Little fingers and thumbs of a hand-shaking robot need an end segment that curls 85° toward the palm. It turns on a 2 mm pin in the fork of the segment before it, which is 15 mm wide and 17 mm thick, has a round end of 17 mm diameter about the pin, and leaves a slot of 8.6 mm. A steel link, 1.5 mm thick, drives it through a second 2 mm pin, 8 mm long, which sits 4.6 mm toward the finger's back and 3.9 mm above the first, with up to 80 N. To look right, it should end within 30 mm of the joint. Visitors grip it, so nothing may be sharp. 100 are made a year.

The tip is one nylon print that ends 25 mm from the joint. It tapers from the neighbour's 17 x 15 mm section, and its end is rounded with a 5 mm radius.

An 8 mm tongue enters the fork with 0.3 mm on each side. A 2.8 mm slot splits it for the link and leaves two 2.6 mm cheeks. Under 80 N the driving pin presses on them with 80 / (2 x 2.6 x 2) = 8 MPa, low for nylon. Both pivots are 2.3 mm, so the pins turn freely.

Around the joint the tip is hollowed to 9 mm radius, 0.5 mm clear of the fork's round end. On the back a lip stays and covers the gap; on the palm side it is cut away, so that the tip can curl. The lip starts 6.5 mm below the joint, where it is 2.1 mm thick. Carried up to 5 mm below the joint, it would be 1 mm thick at its rim and run out to a point at each side, too sharp for visitors. For their sake the outer edges of the hollow, of the cut, of the lip, and of the tongue and its slot are also rounded, to at least 0.5 mm radius. The slot has a round floor, so that the rounding runs on around its ends. Only the mouths of the pivot holes stay plain, as the fork covers them.

The model, in CadQuery:

```python
"""Short finger tip."""

import math
import cadquery as cq

FINGER_W = 15
FINGER_T = 17
TIPS = {"Finger tip": 44, "Long finger tip": 50, "Short finger tip": 25}
PIVOT_D = 2.3
CRANK_R, CRANK_ANGLE = 6, 40
LINK_SLOT = 2.8
TIP_TONGUE = 8
LIP_Z = -6.5  # the lip's rim; higher up, its sides would run out to points
EDGE_R = 0.5  # of all edges that a visitor can touch
LOW = (True, True, False)
FAR = 400


def cos(degrees):
    return math.cos(math.radians(degrees))


def sin(degrees):
    return math.sin(math.radians(degrees))


def rounded_box(w, d, r, z, x=0):
    face = cq.Face.makePlane(d, w, (x, 0, z))
    return face.fillet2D(r, face.Vertices()).outerWire()


def at_slot_mouth(edge):
    middle = edge.positionAt(0.5)
    return abs(middle.y) < LINK_SLOT / 2 + 0.1 and middle.z > -2.1 and math.hypot(middle.x, middle.z) > half - 0.1


TIP_CRANK = CRANK_R * cos(CRANK_ANGLE), CRANK_R * sin(CRANK_ANGLE)  # the driving pin, from the joint: x toward the finger's back, z up
length = TIPS["Short finger tip"]

half = FINGER_T / 2
tongue = (
    cq.Workplane("XZ")
    .cylinder(TIP_TONGUE, half)
    .union(cq.Workplane("XY", origin=(0, 0, -half - 2)).box(FINGER_T - 2, TIP_TONGUE, half + 2, centered=LOW))
)
tongue = tongue.edges("|Y").filter(lambda e: e.Center().z < -1).fillet(1)  # leaves an outline without corners
tongue = tongue.faces("<Y or >Y").edges().fillet(EDGE_R)
# the link's slot, with a round floor at z = -2
tongue = tongue.cut(cq.Workplane("YZ").center(0, 13).slot2D(30, LINK_SLOT, 90).extrude(FAR, both=True))
tongue = tongue.edges().filter(at_slot_mouth).fillet(EDGE_R)  # the slot's mouth

tip = cq.Workplane(
    obj=cq.Solid.makeLoft(
        [
            rounded_box(FINGER_T, FINGER_W, 3, -5),
            rounded_box(FINGER_T - 3.5, FINGER_W - 2.5, 5.5, -length, x=-1),
        ]
    )
).clean()
tip = tip.edges().filter(lambda e: e.Center().z < 0.1 - length).fillet(5)
hollow = cq.Workplane(cq.Plane((0, -FAR, 0), (1, 0, 0), (0, 1, 0))).cylinder(2 * FAR, (FINGER_T + 1) / 2, centered=LOW)
tip = (
    tip.cut(hollow)
    .cut(cq.Workplane("XY", origin=(-FAR / 2, 0, -half - 0.5)).box(FAR, 2 * FAR, half + 0.5, centered=LOW))
    .cut(cq.Workplane("XY", origin=(0, 0, LIP_Z)).box(2 * FAR, 2 * FAR, -LIP_Z, centered=LOW))
)
tip = (
    tip.edges()
    .filter(lambda e: e.Center().z > -half and abs(e.Center().y) < 1 and e.Center().x < half - 1)
    .fillet(1)  # the lip's inner edge
)
tip = (
    tip.edges()
    .filter(lambda e: e.Center().z > -half - 0.6 and (abs(e.Center().y) > 1 or abs(e.Center().x) > half - 1))
    .fillet(EDGE_R)  # all around hollow, cut and lip
)
tip = tip.union(tongue)
tip = tip.cut(cq.Workplane("XZ").pushPoints([(0, 0), TIP_CRANK]).circle(PIVOT_D / 2).extrude(FAR, both=True))

result = tip
```
